In a 480 V motor the coils must be kept off the stator's iron, and this part does so in one slot; with twelve slots a motor, 18,000 are needed a year. Measured from the motor's axis along either neighbouring tooth, the slot runs from 58.5 to 78.5 mm; the teeth are 16 mm wide, 30 degrees apart, and the core is 180 mm long. The slot's corners beside the teeth have a radius of 0.5 mm. A needle winds 1.6 mm wire through the slot's 3.6 mm mouth, which must stay open. After winding, a plastic wedge closes the mouth from inside and lies over the lining's edges, between them and the copper. At each end of the core an insulating cap carries on the tooth's sides, straight for 4 mm before they round over. The winding runs at up to 130 °C.

Any joint between two sheets would be a path from copper to iron, so one piece of film lines the whole slot from one edge of the mouth round to the other. PET film 0.25 mm thick takes little room from the copper and stands the 130 °C.

A steel-rule die cuts the blank, and it is folded hot over a form, so that it keeps the slot's corners and slides in without catching. The inside corners have a radius of 0.3 mm, and 0.1 mm is left between the film and the iron.

The liner is 188 mm long. It stands 4 mm past the core at each end, which is the creepage from coil to iron, and stops where the caps' sides begin to round over. There the wire would crease a longer edge. Both edges end at the mouth, so the needle's way stays free.

The part in build123d (millimetres):

```python
"""Slot liner."""

import math
from build123d import *

TEETH = 12
TOOTH_STEP = 360 / TEETH
FIRST_TOOTH = TOOTH_STEP / 2  # from the middle of a tooth to the middle of the slot
CORE_L = 180
TOOTH_W = 16
SHOE_X, YOKE_X = 58.5, 78.5  # the slot lies between these, measured along the tooth
SLOT_MOUTH = 3.6
LINER_T, LINER_R, LINER_PLAY = 0.25, 0.3, 0.1
LINER_LAP = 4  # the creepage from coil to iron at each end of the core
LINER_IN, LINER_OUT, LINER_SIDE = SHOE_X + LINER_PLAY, YOKE_X - LINER_PLAY, TOOTH_W / 2 + LINER_PLAY
WINDOW_IN, WINDOW_OUT, WINDOW_W = LINER_IN + LINER_T, LINER_OUT - LINER_T, 2 * (LINER_SIDE + LINER_T)
CAST_DRAFT = 2.5


def polar(r, angle):
    return r * math.cos(math.radians(angle)), r * math.sin(math.radians(angle))


def lean(height, angle=CAST_DRAFT):
    return height * math.tan(math.radians(angle))


def contour(corners, plane=Plane.XZ):
    """A sketch through corners (r, z); a third number rounds that corner."""
    with BuildSketch(plane) as sketch:
        Polygon(*[corner[:2] for corner in corners], align=None)
        for r, z, *radius in corners:
            if radius:
                fillet(sketch.vertices().sort_by_distance((r, z, 0))[0], radius[0])
    return sketch.sketch


def liner_skin(inner, outer, side, radius):
    """One face of the liner along its tooth, from the edge of the slot's mouth to the middle of the slot's floor."""
    mouth = lean(inner, FIRST_TOOTH) - SLOT_MOUTH / 2 / math.cos(math.radians(FIRST_TOOTH))
    return [(inner, mouth), (inner, side, radius), (outer, side, radius), (outer, lean(outer, FIRST_TOOTH), radius)]


def whole(half):
    return half + [(*polar(math.hypot(x, y), TOOTH_STEP - math.degrees(math.atan2(y, x))), *radius) for x, y, *radius in half[-2::-1]]

outside, inside = liner_skin(LINER_IN, LINER_OUT, LINER_SIDE, LINER_R + LINER_T), liner_skin(WINDOW_IN, WINDOW_OUT, WINDOW_W / 2, LINER_R)
inside[0] = (WINDOW_IN, outside[0][1])
with BuildPart() as liner:
    extrude(contour(whole(outside) + whole(inside)[::-1], Plane.XY), amount=CORE_L / 2 + LINER_LAP, both=True)

result = liner.part
```
